This piece closes the bottom of the socket in which a cart handle's foot stands, and the foot rests on it.

The socket is a channel of 4 mm mild steel, 40 wide outside and 32 inside, open toward the cart's skirt. Measured from the skirt's inner face, the inside of its web is at 31.2 and the outside at 35.2. The foot's end is flat and solid, 25 wide and 27.8 deep; it stands in the middle of the channel's width, from 3.2 to 31 off the skirt. The floor goes under the channel and against the skirt. There is 10 mm of free room round the channel's other three sides, and 10 mm below.

Count on 175 N downward: half the handle's weight and half of a person leaning on it. The body is washed and powder-coated after welding, and water must not stay in the socket. We need 400 a year.

A flat laser-cut plate is enough. I use 4 mm S235, the same thickness as the channel, so both sides of the weld heat alike. Taken as a strip over the 32 opening, 175 N in the middle gives 1,400 N mm on the 62 mm³ left beside the drain hole, or 23 MPa.

The plate is 44 x 39.2. It stands out 2 mm beside the channel and 4 mm in front of it, a ledge for a fillet weld from outside; a flush plate would need its edge joint ground or prepared. The rear edge is straight and butts against the skirt. The two front corners are rounded to R6.

An 8 mm hole in the middle of the socket's depth lets wash water out before coating, and later anything that runs in while the handle is folded. While the handle stands, its foot covers the whole hole, and water that runs in beside it stays in the socket. Before the plate is made, the hole must become a slot 8 x 30 across the socket, with the same middle: its ends then reach 2.5 mm past the foot on each side, and the 62 mm³ and 23 MPa stay as they are.

The part in build123d (millimetres):

```python
"""Socket floor."""

from build123d import *

PLATE = 4
POST = 30
WEB_PLAY, REAR_PLAY, CHEEK_PLAY = 0.2, 1, 1  # the coat takes up the first; the lock screw draws the foot against the web
SOCKET_WIDTH = POST + 2 * (CHEEK_PLAY + PLATE)
SOCKET_DEPTH = POST + WEB_PLAY + REAR_PLAY

with BuildPart() as floor:
    with BuildSketch():
        Rectangle(SOCKET_WIDTH + PLATE, SOCKET_DEPTH + 2 * PLATE, align=(Align.CENTER, Align.MIN))
        fillet(vertices().group_by(Axis.Y)[-1], 6)
        with Locations((0, SOCKET_DEPTH / 2)):
            Circle(4, mode=Mode.SUBTRACT)  # drain
    extrude(amount=PLATE)

result = floor.part
```
